An electromagnet with an E-shaped core pulls this part 100 times a second to shake a feeder bowl, with up to 520 N. From the middle of the pole plane, the centre pole is 32 mm wide and the two outer poles are 16 mm wide, centred 40 mm to each side, all 40 mm high; the part's face rests 1.1 mm from them and swings up to 0.6 mm nearer at one end. The flux is about 0.7 T and alternates at 50 Hz, a steel carrier with a flat face 106 mm wide holds the part from behind and leaves 16 mm for its thickness, and 300 are made a year.

Alternating flux would drive eddy currents through a solid bar and heat it. The armature is therefore a stack of 0.5 mm electrical steel sheets, 80 of them for the 40 mm height of the poles.

It is 96 mm long, to cover all three poles. Flux from the 32 mm centre pole splits in two, half to each side, so a thickness of 16 mm carries it at the same density as the core.

These are also the sizes of the standard scrapless stamping. The windows punched out of a facing pair of E sheets are 16 mm wide and 96 mm long together, which is exactly this strip. No special tool is needed for 300 stacks a year.

The stack is welded together, and its working face is ground, because the gap is only 1.1 mm and must be even. It has no holes, which would narrow the path of the flux.

The part in FreeCAD (millimetres):

```python
"""Armature."""

import FreeCAD as App
import Part
from FreeCAD import Vector

BOWL_MAGNET = dict(leg=32, stack=40, gap=1.1)


def block(x0, x1, y0, y1, z0, z1):
    return Part.makeBox(x1 - x0, y1 - y0, z1 - z0, Vector(x0, y0, z0))


def make_keeper(leg, stack, gap):
    return block(-1.5 * leg, 1.5 * leg, -gap - leg / 2, -gap, -stack / 2, stack / 2)


result = make_keeper(**BOWL_MAGNET)
Part.show(result)
```
